All the switchgear in a control cabinet goes on one removable carrier, so that it can be wired on the bench. The clear floor is 590 x 590 mm. Positions are x, y in mm from its middle.

The carrier rests on five M5 posts at (±222, ±255) and (0, 20). Screwed on with M4 from above:
- six drives at 72 pitch about x = 0, holes at y = -251 and -79
- mains filter, (-145 ± 65, 195)
- braking unit, (-20 ± 85, 252)
- earth bar, (-125 ± 85, 28)
- rails, (±210, 100) and (-22 ± 39, 195)

A circuit board stands on four pressed-in M3 standoffs, fitted from below, at (115 ± 80, 195 ± 33). The load is about 15 kg. The earth bar's feet must make contact with the carrier. Thirty a year; the room is dry.

The carrier only has to be flat, hold threads and conduct, so it is a single laser-cut sheet with no bends. Galvanised steel needs no paint, and the earth bar's feet therefore touch bare metal.

At 470 x 540 mm it takes in every hole with at least 10 mm of sheet left to the edge, and leaves about 60 mm at the sides of the cabinet for wires. The sheet is 2.66 mm thick. An M4 thread has a pitch of 0.7 mm, so each of the 22 tapped holes gets nearly four turns. The units are screwed on from above without nuts, which matters once the plate is in place.

The five post holes are 6 mm, clearance for M5. The middle post holds the plate up between its corners. The board's four standoffs are pressed into 4.2 mm holes. The threads are drilled and tapped in a jig after cutting.

The part in FreeCAD (millimetres):

```python
"""Mounting plate."""

import FreeCAD as App
import Part
from FreeCAD import Vector

STANDOFF_D = {3: 4.2, 5: 7.1}
SHEET_HOLE = 6
MOUNT_L = 470
MOUNT_W = 540
MOUNT_T = 2.66
MOUNT_POSTS = ((-222, -255), (222, -255), (-222, 255), (222, 255), (0, 20))
DRIVE_Y = -165
DRIVE_PITCH = 72
DRIVE_HOLES = 172
DRIVE_SLOTS = (3, 2, 1, 0, 5, 4)  # the six drives' places in the row, from 0 at the -x end
DIN_END = 6
DIN_RAILS = {"Mounting rail": (0, 100, 432), "Terminal rail": (-22, 195, 90)}  # x, y and length
UNIT_Y = 195
FILTER_X = -145
FILTER_HOLES = 130
CHOPPER_X = -20
CHOPPER_Y = 252
CHOPPER_HOLES = 170
BOARD_X = 115
BOARD_HOLES = (160, 66)
EARTH_X = -125
EARTH_Y = 28
EARTH_HOLES = 170


def corners(length, width):
    return [(i * length / 2, j * width / 2) for i, j in ((-1, -1), (1, -1), (1, 1), (-1, 1))]


DRIVES_X = [(slot - 2.5) * DRIVE_PITCH for slot in DRIVE_SLOTS]
RAIL_TAPS = [(x + side * (length / 2 - DIN_END), y) for x, y, length in DIN_RAILS.values() for side in (-1, 1)]
UNIT_TAPS = [
    *((x, DRIVE_Y + side * DRIVE_HOLES / 2) for x in DRIVES_X for side in (-1, 1)),
    *((FILTER_X + side * FILTER_HOLES / 2, UNIT_Y) for side in (-1, 1)),
    *((CHOPPER_X + side * CHOPPER_HOLES / 2, CHOPPER_Y) for side in (-1, 1)),
    *((EARTH_X + side * EARTH_HOLES / 2, EARTH_Y) for side in (-1, 1)),
]
MOUNT_TAPS = UNIT_TAPS + RAIL_TAPS
BOARD_POSTS = [(BOARD_X + x, UNIT_Y + y) for x, y in corners(*BOARD_HOLES)]


def bore(shape, d, z0, z1, at):
    return shape.cut([Part.makeCylinder(d / 2, z1 - z0, Vector(x, y, z0)) for x, y in at])


plate = Part.makeBox(MOUNT_L, MOUNT_W, MOUNT_T, Vector(-MOUNT_L / 2, -MOUNT_W / 2, 0))
plate = plate.makeFillet(5, [e for e in plate.Edges if abs(e.Length - MOUNT_T) < 1e-6])
plate = bore(plate, SHEET_HOLE, 0, MOUNT_T, MOUNT_POSTS)
plate = bore(plate, 4, 0, MOUNT_T, MOUNT_TAPS)
plate = bore(plate, STANDOFF_D[3], 0, MOUNT_T, BOARD_POSTS)

result = plate
Part.show(result)
```
